This piece joins a bought castor to the hollow front post of a wheelchair.

- The post is a stainless tube, 25.4 mm outside and 22.4 mm inside, cut square. Its end lies 7 mm above the castor's top face.
- A 3 mm plate lies between the castor's top face and this piece.
- The castor has an M12 stem, 25 mm long from its top face, on the tube's axis. It must come off for replacement.
- The wheel trails 40 mm behind that axis. When somebody steps on the footrest, one castor carries up to 900 N.
- Floors are dry, but the chair is wiped down with disinfectant.
- Quantity: four a year.

The trail makes the hard load: 900 N × 40 mm = 36 N m, which tries to tilt the piece in the tube. So it needs length in the bore as well as thread.

It is turned from 304 stainless bar, which welds to the stainless tube and needs no coating. The body is 22.2 mm, 0.2 mm under the bore, and goes 24 mm in. Over that length the 36 N m becomes a pair of forces of about 2.3 kN, spread over the tube's wall. A rim of 25.4 mm diameter, 4 mm high, fills the space between tube and plate, sets the depth and gives the weld a flush seam.

The M12 thread runs right through the 28 mm length. After the plate's 3 mm the stem enters 22 mm, nearly twice its diameter, and can't bottom. Both ends of the bore are chamfered 0.5 mm to start the stem, and the top edge 1 mm to enter the tube.

The model, in build123d:

```python
"""Post plug. Tapped M12 for the castor's stem.
z = 0 is the rim's underside, 3 mm above the castor's top face; +z points up into the tube."""

from build123d import *

UP = (Align.CENTER, Align.CENTER, Align.MIN)
TUBE_D = 25.4
LEAD_IN = 0.5
PLUG_D, PLUG_L, PLUG_RIM, PLUG_LEAD, STEM = 22.2, 28, 4, 1, 12

with BuildPart() as plug:
    Cylinder(PLUG_D / 2, PLUG_L, align=UP)
    chamfer(plug.edges().sort_by(Axis.Z)[-1], PLUG_LEAD)
    Cylinder(TUBE_D / 2, PLUG_RIM, align=UP)
    Hole(STEM / 2)
    chamfer(plug.edges(Select.LAST).filter_by(GeomType.CIRCLE), LEAD_IN)

result = plug.part
```
